A service hatch in the nose of a robot's 3 mm ABS body closes an opening of 246 x 158 mm with corners of 11 mm. It is routed 9.4 degrees off square to the skin, so at the skin's back it reaches 79.6 mm above the hatch's centre and 78.6 mm below. The lid, 244 x 154 mm, is clamped by six M5 thumb screws, at 60 mm to each side and 69 mm above and below the centre, and at 114 mm to each side on the centre line. Behind the skin, something must give these screws their threads and offer a flat, continuous seat to a foam gasket that is squeezed from 1.5 to 1 mm. Hands and circuit boards need a clear way of at least 190 x 105 mm. Sensor nuts begin 134 mm to each side of the centre, and clips 89 mm below it. The hatch is opened often, in the rain too. 100 a year.

Threads in 3 mm ABS would not last in a hatch that is opened often, and the thin skin would bow between the screws and let the gasket leak. A flat metal ring behind the skin cures both.

I cut it by laser from 6 mm 6061-T6. That gives M5 seven turns of thread, and keeps the seat flat over the longest gap between screws, 120 mm.

The outside is 264 x 174 mm. It laps the skin by 9 mm at the sides, 7.4 mm above and 8.4 mm below, which is the land for the glue, and stays 2 mm clear of the sensor nuts and the clips.

Inward, the ring reaches 16 mm under the lid. The screws sit in the middle of that land, 8 mm from the lid's edge, with gasket on both sides of them. What remains open is 212 x 122 mm, more than the hands and boards ask for. The six threads are cut in a jig, so that any lid fits any frame.

CAD program (CadQuery, mm):

```python
"""Nose hatch frame."""

import cadquery as cq

NOSE_HATCH = (244, 154)
HATCH_R, HATCH_LAP, HATCH_RIM = 10, 16, 10
NOSE_HATCH_SCREWS = [(x, y) for x in (-60, 60) for y in (-69, 69)] + [(-114, 0), (114, 0)]
PLATE = 6


def hatch_outline(size, grow=0):
    return (
        cq.Sketch()
        .rect(size[0] + 2 * grow, size[1] + 2 * grow)
        .vertices()
        .fillet(max(HATCH_R + grow, 3))
        .reset()
    )


size = NOSE_HATCH
holes = NOSE_HATCH_SCREWS

opening = cq.Workplane("XY").placeSketch(hatch_outline(size, -HATCH_LAP)).extrude(-PLATE)

frame = (
    cq.Workplane("XY")
    .placeSketch(hatch_outline(size, HATCH_RIM))
    .extrude(-PLATE)
    .cut(opening)
    .pushPoints(holes)
    .hole(5, PLATE)
)

result = frame
```
